- This is the fixed axle of the idler wheel in a crawler track; the wheel turns on it.
- Datum: the wheel's mid-plane.
- The wheel has two bronze bushes, each reaching from 50 to 100 mm off the mid-plane. They sit in 80 mm bores, and their own bore will be made to suit the axle.
- Two steel cheeks hold the axle, from 104 to 144 mm off the mid-plane on each side. Their bores also follow the axle.
- The side walls of the track beam stand at 145 mm, and the cheeks slide along them.
- Worst load: 117 kN across the axle, when a stone drives the wheel back against its spring.
- Slow turning, greased, in mud and grit.
- 48 a year.

Each side takes 58.5 kN. It acts at the middle of the bush, 75 mm out, and is held at the middle of the cheek, 124 mm out. That bends the axle with 58.5 kN x 49 mm = 2.9 kNm. At 60 mm diameter the stress is 135 MPa; at 50 mm it would be 234 MPa. A thicker axle would leave too little bronze inside the 80 mm bore. The bushes see 58.5 kN / (60 x 50) = 20 MPa.

I turn it from 42CrMo4, which is harder than bronze, so the bushes wear first.

It is a plain cylinder, 0.07 mm over size for 60 mm bores. Pressed into the cheeks it neither turns nor wanders, and needs no keeper plate. At 286 mm long it ends 1 mm inside each cheek's outer face, so it cannot scrape the beam. The 1 mm chamfers start it in the bores.

The part in CadQuery (millimetres):

```python
"""Idler axle."""

import cadquery as cq

LARGE_SHRINK_FIT = 0.07
FORK_Y = (104, 144)
IDLER_AXLE_D = 60


def make_idler_axle():
    return (
        cq.Workplane("XY")
        .circle((IDLER_AXLE_D + LARGE_SHRINK_FIT) / 2)
        .extrude(FORK_Y[1] - 1, both=True)
        .edges("%CIRCLE")
        .chamfer(1)
    )


result = make_idler_axle()
```
